At the tail of a telescopic boom's third section, a cross wall takes the 10 mm rope that draws the section in. Seen from the axis of the telescope cylinder, whose 120 mm nose must pass beneath, the section's inner walls lie at ±97 mm and its lid 168 up; the rope ends in an M16 stud 55 to one side and 59 up, with 35 mm of thread (19 in the wall, 16 behind it for a thin lock nut and 8 mm of take-up), and two 9.5 mm sheave lugs, inner faces 31 mm apart about the middle, stand on the wall's front face from the lid down to 97 up. The design pull is 30 kN, about a third of the rope's strength, along the boom; 150 are made a year.

The rope's stud sits beside the cylinder, lower than the nose's top, so a straight beam above the nose would miss it. I cut a stepped plate from 19 mm S355. Over the nose its lower edge lies 62 mm above the axis, 2 mm clear. Toward the rope it slopes down to 34 mm, still 1.2 mm clear at the closest point, with a 40 mm radius in the corner.

The plate fills the section from wall to wall and is welded to trough and lid. The stud is 42 mm from the side wall. If that wall took the whole pull, 30 kN × 42 mm on a section 134 × 19 mm would give about 155 MPa; the lid's weld relieves it.

The thickness also gives the M16 stud 19 mm of thread in the wall, so the rope can be adjusted in the plate itself. The sheave lugs land on the part above the nose.

The model, in FreeCAD:

```python
"""Tail beam 3, its rear face on z = 0. The telescope cylinder's axis passes through (0, TELE_Z), 275 above the origin."""

import math

import FreeCAD as App
import Part
from FreeCAD import Vector

T5 = 4.76
T6 = 6.35
T8 = 7.94
T19 = 19.05
SECTIONS = 7
LID_TS = [T8, T6] + [T5] * (SECTIONS - 2)
TOP_GAP = 13
TOPS = [377 + sum(TOP_GAP + t for t in LID_TS[i:-1]) for i in range(SECTIONS)]
CEILINGS = [top - t for top, t in zip(TOPS, LID_TS)]
HALVES = [120 - 9 * i for i in range(SECTIONS)]
TAIL_BEAM_Z = 337
ROPE_OVER_LID = TOP_GAP / 2
RETURN_SIZES = {"Main": dict(radius=70, stud=16, y=55),
                "Large": dict(radius=50, stud=16, y=0),
                "Small": dict(radius=42, stud=10, y=0),
                "Tip": dict(radius=28, stud=8, y=0)}
RETURNS = {1: "Main", 2: "Large", 3: "Small", 4: "Tip", 5: "Tip"}  # by the section that carries the sheave
TELE_Z = 275


def outline(corners):
    """A face through corners (x, y) or (x, y, radius)."""
    points = [Vector(c[0], c[1], 0) for c in corners]
    bends = []
    for n, corner in enumerate(corners):
        p = points[n]
        if len(corner) == 2:
            bends.append((p,))
            continue
        radius = corner[2]
        back = (points[n - 1] - p).normalize()
        ahead = (points[(n + 1) % len(points)] - p).normalize()
        half_angle = back.getAngle(ahead) / 2
        setback = radius / math.tan(half_angle)
        middle = (back + ahead).normalize() * (radius / math.sin(half_angle) - radius)
        bends.append((p + back * setback, p + middle, p + ahead * setback))
    edges = []
    for n, bend in enumerate(bends):
        if len(bend) == 3:
            edges.append(Part.Arc(*bend).toShape())
        edges.append(Part.LineSegment(bend[-1], bends[(n + 1) % len(bends)][0]).toShape())
    return Part.Face(Part.Wire(edges))


def plate(corners, thickness, holes=()):
    """A flat piece on z = 0. holes: (diameter, centres)."""
    piece = outline(corners).extrude(Vector(0, 0, thickness))
    for diameter, centres in holes:
        for x, y in centres:
            piece = piece.cut(Part.makeCylinder(diameter / 2, thickness + 2, Vector(x, y, -1)))
    return piece


def return_z(i):
    """Where the return rope leaves the tail sheave of section i."""
    return TOPS[i] + ROPE_OVER_LID - 2 * RETURN_SIZES[RETURNS[i]]["radius"]


i = 2

half, size = HALVES[i] - T5, RETURN_SIZES[RETURNS[i - 1]]
lower_edge = [(-half, TAIL_BEAM_Z), (half, TAIL_BEAM_Z)]
if size["y"]:  # it reaches down beside the cylinder
    lower_edge[1:] = [(20, TAIL_BEAM_Z, 40), (56, TELE_Z + 34), (half, TELE_Z + 34)]

result = plate([*lower_edge, (half, CEILINGS[i]), (-half, CEILINGS[i])], T19, [(size["stud"], [(size["y"], return_z(i - 1))])])
Part.show(result)
```
